Each time the owner pushes a robot vacuum's bin home, its air outlet must meet the suction duct without a leak. This seal closes that joint. Dimensions count from the centre of the duct's mouth.
- Duct mouth: 44 mm wide, 8 mm high, with a rim 1.5 mm thick below and 1.8 mm elsewhere. The seal stays on this rim when the bin comes out.
- Bin opening: 43 × 6.7 mm, centred within 0.5 mm of the mouth, in a flat face that ends 5 mm above the centre.
- With the bin home, the two faces are 2.2 mm apart. The bin arrives square to them.
- 4,000 Pa of suction, filtered air.
- It must not push the bin back off its latch.
- 60,000 a year.

The bin comes straight on, so nothing wipes the seal sideways and a plain frame of soft closed-cell foam, glued to the rim, is enough. Open cells, squeezed this little, would let the fan draw air through the strip itself. I cut it from 3 mm sheet on a steel-rule die. Closing to 2.2 mm squeezes it by 27%, which takes up moulding errors. A solid rubber frame at that squeeze would push hard on the latch; foam on only 210 mm² doesn't.

The frame is 2 mm wide round a hole of 44 × 7 mm, so it measures 48 × 11 mm outside. That covers nearly all of the duct's rim and stands round the bin's opening on all sides. At the top only 1.5 mm of the 2 mm meets the bin, since its face ends there. The inside corners have a radius of 2 mm and the outside ones 4 mm, which keeps the strip equally wide all round.

The part in build123d (millimetres):

```python
"""Outlet seal."""

import math
from build123d import *

DRAFT = 0.6  # hidden faces over 3 mm high
SEAL_W = 2
SEAL_T = 3
MOUTH_W = 44


def rects(width, depth, *spots, corner=0):
    with BuildSketch() as outline:
        with Locations(*spots or [(0, 0)]):
            RectangleRounded(width, depth, corner) if corner else Rectangle(width, depth)
    return outline.sketch


def prism(outline, start, end, angle=None, on=Plane.XY):
    """A sketch extruded from one height to another. It narrows on its way by the draft; a negative angle widens it."""
    angle = DRAFT * (abs(end - start) > 3.01) if angle is None else angle
    way, solids = on.z_dir * math.copysign(1, end - start), []
    for face in outline.faces():
        with BuildPart() as body:
            extrude(on.offset(start) * face, abs(end - start), dir=way)
            if angle:
                draft([f for f in body.faces() if abs(f.normal_at().dot(way)) < 0.5], Plane(on.offset(start).origin, z_dir=way), angle)
        solids += body.solids()
    return Part(solids)


def pad(outline, start, end, angle=None, on=Plane.XY):
    add(prism(outline, start, end, angle, on))


with BuildPart() as seal:
    pad(rects(MOUTH_W + 2 * SEAL_W, 7 + 2 * SEAL_W, corner=2 + SEAL_W) - rects(MOUTH_W, 7, corner=2), 0, SEAL_T)

result = seal.part
```
